This conductor leads up to 30 A from a supply strap to a breaker pole's fixed contact, and in a heavy fault, estimated at 11 kA peak, its own current must help to throw the contact arm open against 5.8 N. Measured from the handle's centre line toward the supply and from the breaker's back, the strap's face is at height 20 with a #10 screw at 66 mm, and the contact, 8 mm square, sits at 42 mm on a face at height 23, beside a steel arc runner from 46 to 53.5 mm; the arm's current returns at a height of about 29 toward a pin at 15 mm. A steel field booster from 28.5 to 37 mm has its foot at heights 15.1 to 20.4, a moving crank starts at 24 mm, a compressor shakes the board, and 45,000 are made a year.

A fault pushes the arm away if the current under it runs the opposite way. I therefore bend the terminal into a loop. From the strap it drops toward the back, runs in under the arm, turns up and comes back toward the supply to the contact. Over 15.5 mm the two currents oppose each other about 7 mm apart. At 11 kA that gives 2·10⁻⁷ x 11,000² x 15.5 / 7 = 54 N, less 25 N for the rear leg, still far above 5.8 N.

The loop's legs are 6.5 mm apart inside, which leaves 0.6 mm above and below the booster's foot for insulation and play. Its closed end stops 1.5 mm short of the crank.

The strip is copper, 12 x 2 mm. It carries 30 A at 1.25 A/mm² and leaves 2 mm beside the contact on each side. A die cuts and bends it, and it is silver-plated. A 5.6 mm hole takes the screw.

The model, in CadQuery:

```python
"""Line terminal. A reverse loop: under the contact arm its current runs against the arm's, so that a heavy fault blows the arm open before the mechanism has moved.
X = 0 is the handle's centre line, and X is negative toward the supply; Y runs forward from the breaker's back, and Z across the strip from its middle.
Only LINE_SCREW_X and POLE_X, the place of the handle's centre line, are measured from the panel's middle."""

import cadquery as cq

CLEAR_10 = 5.6
LINE_SCREW_X = 55
POLE_X = 121
TERMINAL_Y = 20
LINE_T = 2
LINE_W = 12
LINE_TIPS, LOOP_X, LOOP_Y, LOOP_R = (-74, -50.5), (-54.5, -26.5), (13.5, 22), 1.6  # the line terminal's centre line: X of its ends, X and Y of its loop's legs

ON_STRAP = TERMINAL_Y + LINE_T / 2
HALF_T = LINE_T / 2

# the corners of the strip's section, inside and outside its four bends
INSIDE = [
    (LOOP_X[0] - HALF_T, ON_STRAP - HALF_T),
    (LOOP_X[0] + HALF_T, LOOP_Y[0] + HALF_T),
    (LOOP_X[1] - HALF_T, LOOP_Y[0] + HALF_T),
    (LOOP_X[1] - HALF_T, LOOP_Y[1] - HALF_T),
]
OUTSIDE = [
    (LOOP_X[0] + HALF_T, ON_STRAP + HALF_T),
    (LOOP_X[0] - HALF_T, LOOP_Y[0] - HALF_T),
    (LOOP_X[1] + HALF_T, LOOP_Y[0] - HALF_T),
    (LOOP_X[1] + HALF_T, LOOP_Y[1] + HALF_T),
]
SECTION = [
    (LINE_TIPS[0], ON_STRAP - HALF_T),
    INSIDE[0],
    *OUTSIDE[1:],
    (LINE_TIPS[1], LOOP_Y[1] + HALF_T),
    (LINE_TIPS[1], LOOP_Y[1] - HALF_T),
    *INSIDE[:0:-1],
    OUTSIDE[0],
    (LINE_TIPS[0], ON_STRAP + HALF_T),
]


def at_corners(points):
    """Picks the edges across the strip whose middles lie at points."""
    return lambda e: any((e.Center() - cq.Vector(*p)).Length < 0.01 for p in points)


terminal = (
    cq.Workplane("XY")
    .polyline(SECTION)
    .close()
    .extrude(LINE_W / 2, both=True)
    .edges("|Z")
    .filter(at_corners(INSIDE))
    .fillet(LOOP_R)
    .edges("|Z")
    .filter(at_corners(OUTSIDE))
    .fillet(LOOP_R + LINE_T)
)

screw_hole = (
    cq.Workplane("XZ", origin=(LINE_SCREW_X - POLE_X, TERMINAL_Y + LINE_T, 0))
    .circle(CLEAR_10 / 2)
    .extrude(LINE_T)
)

result = terminal.cut(screw_hole)
```
